Three arms of a motion platform's base meet at an open centre full of wiring. This part closes it from above.

From the centre of the base, repeated every 120°:
- An arm cover, 3 mm thick, ends in a straight edge 100.5 mm out and 181 mm long. From each end of it the cover's edge slants back at 60° toward the next arm, for 23 mm.
- A support plate lies level with the underside of the covers. It has two M8 threads, 88 mm out and 35 mm to either side of the arm's middle line.
- The supports leave an opening about 176 mm wide across the centre. They also floor the corner between two covers, a triangle of 38 mm a side that stays open above them, 3 mm deep.

It must lie flush with the covers, leave gaps under 1 mm, and come off with hand tools for access to the wiring. Visitors may step on it: 1000 N on 80 x 80 mm. The wiring below carries 230 V, so the part must be earthed by a lead of its own. We need 24 a year.

Flush with 3 mm covers on a common level means 3 mm sheet. The question is whether that carries a step. I take a strip 150 mm wide over the 176 mm opening: 500 N x (88 - 20) mm = 34,000 Nmm, on a section modulus of 150 x 3² / 6 = 225 mm³, gives 151 MPa. S235 yields at 235, so no ribs are needed.

The outline follows the covers: three edges 180 mm long, 100 mm from the centre, joined by three slanting ones of 83 mm. That leaves 0.5 mm along the straight edges and under 1 mm along the covers' slanting edges. Corners have a 2 mm radius.

Six 9 mm holes match the M8 threads. Their centres lie 12 mm from the edge, so a 13 mm screw head sits fully on the sheet.

The sheet is flat, so it is laser cut, tumbled and powder coated. The coating insulates it from the supports, so without a lead of its own a loose live wire could put 230 V on a lid that visitors step on. A bought earth tab of 6.3 x 0.8 mm is therefore welded to its underside, 36 mm from the centre, after tumbling and before coating, and its blade is masked. The blade lies 6 mm below the sheet, which leaves room for the lead's push-on sleeve. The sleeve pulls off by hand once the lid is lifted.

CAD program (build123d, mm):

```python
"""Centre lid."""

from build123d import *

MEDIUM = 3
CLEAR = {3: 3.4, 4: 4.5, 5: 5.5, 6: 6.6, 8: 9, 10: 11, 12: 13.5}
THIRDS = (0, 120, 240)
LID_EDGE, LID_HALF, LID_BOLT = -100, 90, (35, -88)
TAB_LENGTH, TAB_RISE, LID_TAB = 14, 6, (34, -12)  # the earth tab under the lid
UP = (Align.CENTER, Align.CENTER, Align.MIN)
CUT = Mode.SUBTRACT


def both(points):
    """Points right of the y axis, followed by their mirror images."""
    return [*points, *[(-x, y) for x, y in reversed(points) if x]]


def turned(points, angle):
    return [tuple(Vector(*p).rotate(Axis.Z, angle))[:2] for p in points]


def all_round(points):
    return [p for angle in THIRDS for p in turned(points, angle)]


def holes(points, d):
    with Locations(*points):
        Circle(d / 2, mode=CUT)


with BuildPart() as part:
    with BuildSketch() as flat:
        Polygon(*all_round([(-LID_HALF, LID_EDGE), (LID_HALF, LID_EDGE)]), align=None)
        fillet(flat.vertices(), 2)
        holes(all_round(both([LID_BOLT])), CLEAR[8])
    extrude(amount=MEDIUM)
    with Locations(Rot(0, 0, 240) * Pos(*LID_TAB) * Rot(180, 0, 0)):  # bought, and welded on before coating; its blade is masked
        Box(8, 8, 1, align=UP)
        with Locations((0, 3.6, 0)):
            Box(6.3, 0.8, TAB_RISE, align=UP)
        with Locations((0, 3.2, TAB_RISE)):
            Box(6.3, TAB_LENGTH - 3.2, 0.8, align=(Align.CENTER, Align.MIN, Align.CENTER))

result = part.part
```
